A mobile robot has a scanner slot all round its body. This part backs the slot along one long side and behind the two corners next to it, and the covers are fixed to it. Datum: robot's centre on the floor, x lengthwise, y to the side, z up.

Requirements:
- Outer face at y = 232 along the side. From x = ±196 it turns in at 45° and runs to the end strips near x = ±340, y = 87.
- It fills the height between the bumpers' shelf at z = 183 and the steel deck at z = 220, which belongs to a welded chassis.
- Side cover: M4 screws at x = -130, 0 and 130, z = 205.
- Each corner bumper: four M4 screws at z = 198, 60 and 88 mm either side of the middle of the 45° face.
- A light's lead passes in a 10 mm grommet at x = 160, z = 194.
- Pushes on the covers of about 50 N.
- 600 a year.

Three faces in a row, all the same height, suggest one bent strip rather than three welded pieces. The two 45° bends then set the corner faces, and the bumpers' holes come from the same laser cut as the cover's.

I use 4 mm S235. That gives an M4 thread 4/0.7 = 5.7 turns, so all eleven screws go straight into tapped holes, with no nuts in a space that is closed later. The strip is 37 mm high and fills the height from shelf to deck, so the deck's underside can be welded along its upper edge.

The inside bend radius is 5 mm. The holes are symmetrical about the middle, so the same piece, turned end for end, serves the robot's other side. That is why it has two 10 mm holes for one grommet.

The model, in FreeCAD:

```python
"""Waist strip. The back of the scanner slot along one side and behind its two corners."""

import math
import FreeCAD as App
import Part
from FreeCAD import Vector

BASE_L = 800
BASE_W = 580
CORNER_R = 90
END_X, SIDE_Y = BASE_L / 2, BASE_W / 2
ARC_X, ARC_Y = END_X - CORNER_R, SIDE_Y - CORNER_R
WALL = 3
SLOT_LOW = 186
SLOT_HIGH = 217
SLOT_DEPTH = 55
LOWER_RUN = 114
COVER_SCREW_Z, BUMPER_SCREW_Z, BUMPER_SCREWS = 205, 198, (-88, -60, 60, 88)
SIDE_SCREWS = (-130, 0, 130)
SIDE_LEAD = 160
LEAD_Z = 194
LEAD_HOLE = 10
PLATE = 4
DECK_Z = SLOT_HIGH + WALL
WAIST_IN, WAIST_Z = SLOT_DEPTH + WALL, SLOT_LOW - WALL
X, Y, Z = Vector(1, 0, 0), Vector(0, 1, 0), Vector(0, 0, 1)


def holes(diameter, points, way, depth):
    return [Part.makeCylinder(diameter / 2, depth, point, way) for point in points]


def fillet_upright(shape, y, radius):
    """Rounds the upright edges that stand at y."""
    edges = [e for e in shape.Edges
             if e.BoundBox.ZLength > 1 and e.BoundBox.XLength < 0.01 and abs(e.CenterOfMass.y - y) < 0.01]
    return shape.makeFillet(radius, edges)


CORNERS = {"rear right": App.Placement(Vector(ARC_X, ARC_Y, 0), App.Rotation(Z, 0)),
           "front right": App.Placement(Vector(-ARC_X, ARC_Y, 0), App.Rotation(Z, 90))}
WAIST_CORNER = CORNER_R - WAIST_IN
WAIST_DIAGONAL = (WAIST_CORNER - LOWER_RUN) / math.sqrt(2)

y = SIDE_Y - WAIST_IN - PLATE / 2
mitre = PLATE / 2 * math.tan(math.radians(22.5))
x = ARC_X - LOWER_RUN - mitre
wing = WAIST_CORNER + LOWER_RUN - 4
end = PLATE / 2 / math.sqrt(2)

# The section of the bent sheet, its middle line runs through (x, y)
outer = [(-x - wing - end, y - wing + end), (-x - mitre, y + PLATE / 2),
         (x + mitre, y + PLATE / 2), (x + wing + end, y - wing + end)]
inner = [(x + wing - end, y - wing - end), (x - mitre, y - PLATE / 2),
         (-x + mitre, y - PLATE / 2), (-x - wing + end, y - wing - end)]
points = [Vector(px, py, WAIST_Z) for px, py in outer + inner]
strip = Part.Face(Part.makePolygon(points + points[:1])).extrude(Z * (DECK_Z - WAIST_Z))
strip = fillet_upright(strip, y + PLATE / 2, 5 + PLATE)
strip = fillet_upright(strip, y - PLATE / 2, 5)

cuts = holes(4, [Vector(at, y - PLATE, COVER_SCREW_Z) for at in SIDE_SCREWS], Y, 2 * PLATE)
cuts += holes(LEAD_HOLE, [Vector(at, y - PLATE, LEAD_Z) for at in (-SIDE_LEAD, SIDE_LEAD)], Y, 2 * PLATE)
for corner, way in (("rear right", X + Y), ("front right", Y - X)):
    place = CORNERS[corner] * App.Placement(Vector(0, 0, 0), App.Rotation(Z, 45))
    cuts += holes(4, [place.multVec(Vector(WAIST_DIAGONAL + 1, at, BUMPER_SCREW_Z)) for at in BUMPER_SCREWS],
                  way * -1, 2 * PLATE)

result = strip.cut(cuts)
Part.show(result)
```
